This piece closes the front of a stepper motor, holds its front bearing and bolts it to a machine, 5,000 times a year. The machine offers a 60 mm bore for a 2 mm high pilot and takes four M6 cap screws on a 70 mm square, put in from behind, heads 10 mm across; the outline is 85 mm square. The motor's 12 mm output shaft comes out through the middle. Rearward from the mounting face, a 32 x 10 mm bearing stands at 4.5 to 14.5 mm with 2.1 mm of spring and shim ahead of it, the stator's 80 mm end starts at 15.5 mm and its wider body at 18 mm, and coil insulation reaches forward to 9 mm between radii of 26 and 37.6 mm, with three posts to 4 mm at 0, 108 and 216 degrees. Four M4 pan-head screws, heads 2.8 mm high, run rearward at 45 mm radius, 33 degrees from horizontal and every 90 degrees. All angles run anticlockwise from the right, seen from behind. The bearing brings 150 N, the stator 4.5 N m, and the rotor's air gap is only 0.1 mm.

Bearing and stator must share one centre, because any offset comes off the 0.1 mm air gap. Both seats open rearward, so they are bored in one chucking. The rest is a thin shell with many holes, which at 5,000 a year suits die casting in A380.

The floor is 3.5 mm thick outside the pilot and 5.5 mm within it, with four ribs running from the bearing hub to the rim. The ring-shaped room between them takes the coil ends. The 80 mm register is 2.8 mm deep for a 2.5 mm spigot, so the stator's wider body seats on the rim at 18 mm.

The flange ears are 8.5 mm thick. Behind them the corners are notched, rounded 5.5 mm about each hole, for the 10 mm screw heads. The tie screws' heads lie in pockets 3.5 mm deep, 0.7 mm below the mounting face. The pockets are open to the edge, since a closed one 7 mm wide would leave a wall of only 1.3 mm.

The part in build123d (millimetres):

```python
"""Front shield."""

import math
from build123d import *

SIDE = 85
CORNER_R = 8
EAR = 8.5
MOUNT_SQUARE = 70
MOUNT_D = 6.5
PILOT_D = 60
PILOT_H = 2
OPENING_D = 25
NOTCH_R = 5.5  # about the mounting holes: room for the heads of M6 screws to ISO 4762
NOTCH = MOUNT_SQUARE / 2 - NOTCH_R  # from the axis to the walls of the corner notches
EDGE_R = 1.5
FRONT_L = 18
STOCK = 0.5  # on cast faces that are machined
DRAFT = 1
CORE_DRAFT = 2.5
LEAD = 0.5  # lead-in chamfer
BREAK = 0.3  # broken edge
TIE_R = 45
TIE_ANGLES = [33 + 90 * k for k in range(4)]
TIE_HOLE = 4.3
POCKET_W = 10.6
POCKET_DEPTH = 3.5
SHEET = 0.5  # with its bonding varnish
END_SHEETS = 5  # these stand in the shields' registers
REGISTER_D = 80  # JS7 in the shields on h6: it centres the rotor in the air gap
REGISTER_DEPTH = END_SHEETS * SHEET + 0.3
BEARING_D = 32
BEARING_W = 10
BEARING_FIT = 0.01  # k5 on the shaft, H6 in the shields
FRONT_BEARING_AT = 4.5  # it floats, and the wave spring presses it rearward
WAVE = (1.6, 0.4)  # working height and thickness of the wave spring: 3 high when free, 50 N
SHIM_T = 0.5
HUB_D = 38.5  # the shields' bearing hubs
SHIELD_WALL = 3.5
JOIN_ANGLES = [57 + 90 * k for k in range(4)]


def polar(r, angle):
    return r * math.cos(math.radians(angle)), r * math.sin(math.radians(angle))


def circle_of(r, angles):
    return [polar(r, a) for a in angles]


def slope(length, angle):
    return length * math.tan(math.radians(angle))


def section(points):
    """Half the section of a round feature, to be revolved about z."""
    with BuildSketch(Plane.XZ, mode=Mode.PRIVATE) as sketch:
        with BuildLine():
            Polyline(*points, close=True)
        make_face()
    return sketch.sketch


def drafted(sketch, z, amount, angle):
    """The sketch, lifted to z and extruded; its walls lean in by the angle on the way."""
    way = math.copysign(1, amount)
    with BuildPart(mode=Mode.PRIVATE) as prism:
        extrude(Pos(0, 0, z) * sketch, amount=abs(amount), dir=(0, 0, way))
        draft(prism.faces().filter_by(Plane.XY, reverse=True), Plane((0, 0, z), z_dir=(0, 0, way)), angle)
    return prism.part


def circles_at(piece, z):
    """The piece's circular edges about its axis at that height, smallest first."""
    return piece.edges().filter_by(GeomType.CIRCLE).filter_by(lambda e: e.is_closed and (e.arc_center - Vector(0, 0, z)).length < 0.01).sort_by(SortBy.RADIUS)


def notched_outline(inset=0):
    """The square with four corner notches: the outline behind the flange ears."""
    with BuildSketch(mode=Mode.PRIVATE) as sketch:
        Rectangle(SIDE - 2 * inset, SIDE - 2 * inset)
        with GridLocations(SIDE, SIDE, 2, 2):
            RectangleRounded(SIDE - 2 * (NOTCH - inset), SIDE - 2 * (NOTCH - inset), NOTCH_R + inset, mode=Mode.SUBTRACT)
        corners = [v for v in sketch.vertices() if max(abs(v.X), abs(v.Y)) > SIDE / 2 - inset - 0.01]
        fillet(corners, EDGE_R)
    return sketch.sketch


FRONT_FLOOR = FRONT_BEARING_AT - WAVE[0] - SHIM_T
FRONT_SEAT = [(0, -PILOT_H), (OPENING_D / 2 + BREAK, -PILOT_H), (OPENING_D / 2, BREAK - PILOT_H), (OPENING_D / 2, FRONT_FLOOR), ((BEARING_D + BEARING_FIT) / 2, FRONT_FLOOR),
              ((BEARING_D + BEARING_FIT) / 2, FRONT_BEARING_AT + BEARING_W), (BEARING_D / 2 + 2 * LEAD, FRONT_BEARING_AT + BEARING_W + 2 * LEAD), (0, FRONT_BEARING_AT + BEARING_W + 2 * LEAD)]
FRONT_HUB_END = FRONT_BEARING_AT + BEARING_W + LEAD
REGISTER_R = REGISTER_D / 2
ROOM_R = REGISTER_D / 2 - 0.7
LOBE_R = 44  # pockets that core out the four corner lobes without a tie screw
LOBE_D = 4.6


def front_shield_casting():
    face, back = -STOCK, FRONT_L + STOCK
    seat = BEARING_D / 2 - STOCK
    hub_root = HUB_D / 2 + slope(FRONT_HUB_END - SHIELD_WALL, CORE_DRAFT)
    with BuildPart() as shield:
        with BuildSketch(Plane.XY.offset(EAR)):
            RectangleRounded(SIDE, SIDE, CORNER_R)
        extrude(amount=face - EAR, taper=DRAFT)
        chamfer(shield.faces().sort_by(Axis.Z)[0].edges(), STOCK + LEAD)
        add(drafted(notched_outline(), EAR, back - EAR, DRAFT))
        revolve(section([(0, face), (PILOT_D / 2 + STOCK + 0.1, face), (PILOT_D / 2 + STOCK, -PILOT_H), (0, -PILOT_H)]), Axis.Z)
        # room for the coil ends, round the bearing hub
        revolve(section([(ROOM_R, back), (ROOM_R - slope(back - SHIELD_WALL, CORE_DRAFT), SHIELD_WALL), (hub_root, SHIELD_WALL), (HUB_D / 2, FRONT_HUB_END), (seat, FRONT_HUB_END),
                         (seat - 0.3, FRONT_FLOOR + STOCK), (OPENING_D / 2 - STOCK, FRONT_FLOOR + STOCK), (OPENING_D / 2 - STOCK - 0.25, -PILOT_H), (0, -PILOT_H), (0, back)]), Axis.Z, mode=Mode.SUBTRACT)
        fillet(circles_at(shield, SHIELD_WALL), 1.5)
        fillet(circles_at(shield, FRONT_FLOOR + STOCK)[-1], 0.8)
        with BuildSketch(Plane.XY.offset(SHIELD_WALL - 1)):  # ribs
            with PolarLocations((HUB_D / 2 + ROOM_R) / 2, 4, 45):
                Rectangle(ROOM_R - HUB_D / 2 + 2, 3)
        extrude(amount=4.5, taper=2 * CORE_DRAFT)
        fillet(shield.edges(Select.NEW), 0.6)
        with BuildSketch(Plane.XY.offset(POCKET_DEPTH)):  # pockets for the tie screws' heads, open to the edge
            for k, angle in enumerate(TIE_ANGLES):
                with Locations(Location(polar(TIE_R, angle), 90 * k)), Locations((POCKET_W / 2, 0)):
                    SlotCenterToCenter(POCKET_W, POCKET_W - 0.4)
        extrude(amount=face - POCKET_DEPTH, taper=-CORE_DRAFT, mode=Mode.SUBTRACT)
        with BuildSketch(Plane.XY.offset(face)):  # cored mounting holes
            with GridLocations(MOUNT_SQUARE, MOUNT_SQUARE, 2, 2):
                Circle(MOUNT_D / 2 - 0.3)
        extrude(amount=EAR - face, taper=CORE_DRAFT, mode=Mode.SUBTRACT)
        with BuildSketch(Plane.XY.offset(back)):  # cored holes of the tie screws
            with Locations(*circle_of(TIE_R, TIE_ANGLES)):
                Circle(TIE_HOLE / 2 - 0.2)
        extrude(amount=POCKET_DEPTH - back, taper=2, mode=Mode.SUBTRACT)
        with BuildSketch(Plane.XY.offset(back)):
            with Locations(*circle_of(LOBE_R, JOIN_ANGLES)):
                Circle(LOBE_D / 2)
        extrude(amount=SHIELD_WALL - back, taper=CORE_DRAFT, mode=Mode.SUBTRACT)
    return shield.part


with BuildPart() as shield:
    add(front_shield_casting())
    revolve(section([(SIDE, 0), (PILOT_D / 2, 0), (PILOT_D / 2, LEAD - PILOT_H), (PILOT_D / 2 - 2 * LEAD, -PILOT_H - LEAD), (SIDE, -PILOT_H - LEAD)]), Axis.Z, mode=Mode.SUBTRACT)  # mounting face and pilot
    revolve(section([(0, FRONT_L - REGISTER_DEPTH), (REGISTER_R, FRONT_L - REGISTER_DEPTH), (REGISTER_R, FRONT_L - BREAK), (REGISTER_R + BREAK, FRONT_L), (SIDE, FRONT_L), (SIDE, FRONT_L + 1), (0, FRONT_L + 1)]),
            Axis.Z, mode=Mode.SUBTRACT)  # register of the stator
    revolve(section(FRONT_SEAT), Axis.Z, mode=Mode.SUBTRACT)
    with Locations(Plane.XY.rotated((180, 0, 0))), GridLocations(MOUNT_SQUARE, MOUNT_SQUARE, 2, 2):
        CounterSinkHole(MOUNT_D / 2, MOUNT_D / 2 + BREAK, counter_sink_angle=90)
    with Locations(*circle_of(TIE_R, TIE_ANGLES)):
        Hole(TIE_HOLE / 2)

result = shield.part
```
